- The white upper cover of a driverless truck's body: front, top and sides in one piece, 300 a year.
- Datum: floor, middle, front face; y runs rearward, z up.
- Limits: 850 wide, 1060 high, y 0 to 600.
- Below is a grey skirt. Its edge runs level at z 320, turns up near y 190, and runs back from y 305 at z 884.
- A black hatch fills the front and top: 424 wide at its chin (z 514, corners 105), 472 wide from z 850 up, and back to y 508, where its corners are square.
- A steel back cover at y 576 fits inside: 814 wide, top at z 1034, corners 124.
- A screen bracket, 180 wide with its rear face at y 566 and cables ahead of it, passes up through the top.
- Two 4.5 mm lamp leads pass at x ±244, z 800.
- Visible gaps: 2 mm. Indoor knocks.

A cover this size at 300 a year does not pay for an injection mould. I vacuum-form it from white ABS, drawn 4 mm thick, which takes knocks without cracking. The 4 mm is a mean after forming: over a form 600 mm deep the sheet spreads to two and a half to three times its area, so it must start 10 to 12 mm thick, and the first cover has to be measured where it comes out thinnest.

The form is drawn off rearward, so the sides spread and the top rises by 3 degrees towards the back. The front is 766 mm wide, with its top at z 1010. The brow has a 190 mm radius and the long edges 130, so the sheet stretches gently there instead of thinning at a sharp corner. At the back cover this leaves a 2 mm gap all round.

The rest is trimmed on a router from four sides: the lower edge that follows the skirt, the hatch's opening with 2 mm to spare, a 204 x 44 slot for the screen's bracket and cables, and two 8 mm holes for the lamp leads. I put no screw holes in the visible skin; fixing blocks can be bonded inside.

The opening's two rear corners have a 2 mm radius, centred on the hatch's square corners, so the gap stays 2 mm round them. A 4.5 mm radius would leave only 1 mm there. The router cuts these corners with a cutter of 4 mm or less.

The model, in CadQuery:

```python
"""Shell."""

import math
import cadquery as cq

SIDES = (-1, 1)
BODY_HALF, BODY_DEPTH, BODY_TOP = 383, 600, 1010  # half width and height at the front face; depth
DRAFT = 3
SLOPE = math.tan(math.radians(DRAFT))
BROW_R, EDGE_R = 190, 130
WALL = 4
SEAM = 2
BORDER = [(-10, 322), (188, 322, 110), (305, 886, 70), (BODY_DEPTH, 886)]  # between shell and skirt: y, z, radius
HATCH_HALF, HATCH_CHIN_HALF, HATCH_CHIN, HATCH_WAIST, HATCH_R, HATCH_REAR = 236, 212, 514, 850, 105, 508
GLOW_WAYS = [(s * 244, 800) for s in SIDES]
GLOW_WAY_D = 8
TAIL_WAY = 204
BULKHEAD_Y = 576
CROSS_T = 10
BULKHEAD_FRONT = BULKHEAD_Y - CROSS_T


def both(half):
    """The corners of a symmetric outline from those of its right half."""
    return [*half, *((-x, y) for x, y in reversed(half))]


def skin(inset=0):
    """The body's outer form, or that form so far in; it runs on below the floor and behind the body."""
    foot, rear, slant = -400 - inset, 1300 + inset, inset / math.cos(math.radians(DRAFT))
    side_view = (
        cq.Workplane("YZ", origin=(-2 * BODY_HALF, 0, 0))
        .polyline([
            (inset, foot),
            (rear, foot),
            (rear, BODY_TOP - slant + rear * SLOPE),
            (inset, BODY_TOP - slant + inset * SLOPE),
        ])
        .close()
        .extrude(4 * BODY_HALF)
        .edges("|X and <Y").edges(">Z")
        .fillet(BROW_R - inset)
    )
    top_view = (
        cq.Workplane("XY", origin=(0, 0, -2 * BODY_TOP))
        .polyline(both([(BODY_HALF - slant + y * SLOPE, y) for y in (-10, rear + 10)]))
        .close()
        .extrude(4 * BODY_TOP)
    )
    return (
        side_view.intersect(top_view)
        .edges()
        .filter(lambda e: abs(e.Center().x) > 1 and e.Center().z > foot + 1 and e.Center().y < rear - 1)
        .fillet(EDGE_R - inset)
    )


def above_border():
    room = (
        cq.Workplane("YZ", origin=(-2 * BODY_HALF, 0, 0))
        .polyline([*(c[:2] for c in BORDER), (BORDER[-1][0], 1100), (BORDER[0][0], 1100)])
        .close()
        .extrude(4 * BODY_HALF)
    )
    for y, z, r in BORDER[1:-1]:
        room = room.edges(cq.selectors.NearestToPointSelector((0, y, z))).fillet(r)
    return room


def hatch_front_view(more):
    view = (
        cq.Workplane("XZ", origin=(0, -10, 0))
        .polyline(both([(HATCH_CHIN_HALF, HATCH_CHIN), (HATCH_HALF, HATCH_WAIST), (HATCH_HALF, 1100)]))
        .close()
        .offset2D(more, "intersection")
        .val()
    )
    for z, r in ((HATCH_CHIN, HATCH_R), (HATCH_WAIST, 500)):
        view = view.fillet2D(r + more, [v for v in view.Vertices() if abs(v.Z - z) < more + 1])
    return view


def hatch_room(more):
    """What the hatch takes out of the skin."""
    front_view = (
        cq.Workplane("XZ", origin=(0, -10, 0))
        .newObject([hatch_front_view(more)])
        .toPending()
        .extrude(-BODY_DEPTH)
    )
    top_view = (
        cq.Workplane("XY", origin=(0, -10, 0))
        .box(2 * (HATCH_HALF + more), HATCH_REAR + more + 10, 1100, centered=(True, False, False))
        .edges("|Z and >Y")
        .fillet(more)  # an even gap round the hatch's square corners
    )
    return front_view.intersect(top_view)


# for the screen's tail and cables
tail_slot = (
    cq.Workplane("XY", origin=(0, BULKHEAD_FRONT - 19, BODY_TOP))
    .rect(TAIL_WAY, 44)
    .extrude(100)
    .edges("|Z")
    .fillet(8)
)

glow_ways = (
    cq.Workplane("XZ", origin=(0, -1, 0))
    .pushPoints(GLOW_WAYS)
    .circle(GLOW_WAY_D / 2)
    .extrude(-(2 * WALL + 1))
)

shell = (
    skin()
    .cut(skin(WALL))
    .intersect(above_border())
    .cut(hatch_room(SEAM))
    .cut(tail_slot)
    .cut(glow_ways)
)

result = shell
```
